To find its home position, a transport loop senses a steel pin under a passing carriage with an upright M8 x 1 proximity switch, 50 mm long, which switches at up to 2 mm. The bracket hangs on the outer face of a beam, in a horizontal slot for M8 nuts; from that slot's middle, the switch's axis must be 76 mm out and its sensing face 69.8 mm up, 1.2 mm under the pin. Wheels pass 56 mm above the slot, out to 63 mm from the beam. It lives in a dry workshop, and 20 are needed a year.

An angle does this job: one laser-cut blank of 4 mm S235 with a single bend, zinc-plated. At 20 a year it needs no tool beyond the press brake.

The shelf's top is 38 mm above the slot, 18 mm under the passing wheels, which leaves room for the switch's upper nut. The 50 mm switch stands 31.8 mm above the shelf and is clamped by a nut on each side. Turning the nuts sets the 1.2 mm gap.

The shelf is 90 mm long, so 14 mm of metal remains beyond the switch's axis, and it is 56 mm wide against shaking. Two M8 screws, 30 mm apart in the same slot, stop the bracket from tilting.

Because the slot runs along the travel, the fitter slides the whole bracket to set the home position. The bend's inner radius equals the sheet's thickness.

The part in FreeCAD (millimetres):

```python
"""Sensor bracket. Origin on the beam's slot; the shelf stands out toward -y."""

import math

import FreeCAD as App
import Part
from FreeCAD import Vector

RAIL_BASE = 50
CAR_W = 185
CAM_T = 17
SENSOR_OUT = CAR_W / 2 + CAM_T / 2 - RAIL_BASE / 2
SHELF_T, SHELF_W, SHELF_UP, SHELF_DOWN, SHELF_END, SHELF_SCREWS, SHELF_HOLE = 4, 56, 38, 14, 14, 30, 8.4
CLEAR = {3: 3.4, 4: 4.5, 5: 5.5, 6: 6.6, 8: 9, 10: 11}


def bore(d, depth, mouth, direction):
    return Part.makeCylinder(d / 2, depth, mouth, direction)


t, reach = SHELF_T, SENSOR_OUT + SHELF_END


def point(y, z):
    return Vector(-SHELF_W / 2, y, z)


def bend(r):
    """Quarter arc about the bend's centre, from the upright to the shelf."""
    y, z, k = -2 * t, SHELF_UP - 2 * t, r * math.sqrt(0.5)
    return Part.Arc(point(y + r, z), point(y + k, z + k), point(y, z + r)).toShape()


outer, inner = bend(2 * t), bend(t)
upright = Part.makePolygon([
    point(-t, SHELF_UP - 2 * t),
    point(-t, -SHELF_DOWN),
    point(0, -SHELF_DOWN),
    point(0, SHELF_UP - 2 * t),
])
shelf = Part.makePolygon([
    point(-2 * t, SHELF_UP),
    point(-reach, SHELF_UP),
    point(-reach, SHELF_UP - t),
    point(-2 * t, SHELF_UP - t),
])
section = Part.Wire(upright.Edges + [outer] + shelf.Edges + [inner])
bracket = Part.Face(section).extrude(Vector(SHELF_W, 0, 0))

holes = [bore(CLEAR[8], t, Vector(s * SHELF_SCREWS / 2, 0, 0), Vector(0, -1, 0)) for s in (-1, 1)]
holes.append(bore(SHELF_HOLE, t, Vector(0, -SENSOR_OUT, SHELF_UP), Vector(0, 0, -1)))

result = bracket.cut(holes)
Part.show(result)
```
